A cable tray runs along each side of our gantry's beam and travels with it. We want a short arm to carry each end of a tray from the gantry's end shoe.

Measure out from the shoe's vertical end face and down from the tray's underside. The shoe offers two M6 threads, 12 mm deep, 22 mm apart on a level line 10 mm down. The tray is a channel of 2.5 mm sheet, 68 mm wide, lying from 14 to 82 mm out. It has a 5.5 mm hole at each end, 48 mm out and midway between the two threads.

Tray, chain and lines put about 40 N on each arm. The gantry accelerates at 2 m/s². A lapped granite face lies 53 mm down; stay at least 10 mm above it, and don't reach out past the tray. Clean room, 48 pieces a year.

With 40 N at 48 mm the arm has almost no stress, so reach and screws decide its shape. A block of 6061, 70 x 40 x 20 mm, is squared on the mill and anodised. It carries the tray to 22 mm beyond its screw, and its underside stays 33 mm above the granite.

Two M6 screws run lengthwise into the shoe. Through the full 70 mm they would have to be 80 mm long. I counterbore them 50 mm deep from the outer end, so that M6 x 30 screws clamp the last 20 mm and enter the shoe by 10 mm.

The tray's screw goes into an M5 thread from above, 12 mm deep. It lies between the two 11 mm counterbores, which stand 22 mm apart, and has 3 mm of metal on either side. At the sides of the block 3.5 mm remains outside each counterbore.

The model, in FreeCAD:

```python
"""Tray arm."""

import FreeCAD as App
import Part
from FreeCAD import Vector

UP = Vector(0, 0, 1)
FRONT = Vector(1, 0, 0)

PITCH = {3: 0.5, 4: 0.7, 5: 0.8, 6: 1, 8: 1.25, 10: 1.5, 12: 1.75, 16: 2, 20: 2.5}
CLEARANCE = {3: 3.4, 4: 4.5, 5: 5.5, 6: 6.6, 8: 9, 10: 11, 12: 13.5, 16: 17.5}
COUNTERBORE = {3: 6.5, 4: 8, 5: 10, 6: 11, 8: 15, 12: 20, 16: 26}
SHOE_L = 510
ARM = (70, 40, 20)
ARM_SINK = 50
ARM_SCREWS = [(-11, -ARM[2] / 2), (11, -ARM[2] / 2)]
BEAM_CHAIN_X = 303


def drill(shape, places, out, diameter, depth):
    for place in places:
        shape = shape.cut(Part.makeCylinder(diameter / 2, depth, place, -out))
    return shape


def tap(shape, places, out, m, depth):
    """Blind tapped holes, drilled three pitches deeper than the thread."""
    shape = drill(shape, places, out, round(m - PITCH[m], 1), depth + 3 * PITCH[m])
    return drill(shape, places, out, m, depth)


def clear(shape, places, out, m, depth, sink=0):
    """Clearance holes, counterbored sink deep."""
    shape = drill(shape, places, out, CLEARANCE[m], depth)
    if sink:
        shape = drill(shape, places, out, COUNTERBORE[m], sink)
    return shape


part = Part.makeBox(*ARM, Vector(0, -ARM[1] / 2, -ARM[2]))
part = clear(part, [Vector(ARM[0], y, z) for y, z in ARM_SCREWS], FRONT, 6, ARM[0], sink=ARM_SINK)
part = tap(part, [Vector(BEAM_CHAIN_X - SHOE_L / 2, 0, 0)], UP, 5, 12)

result = part
Part.show(result)
```
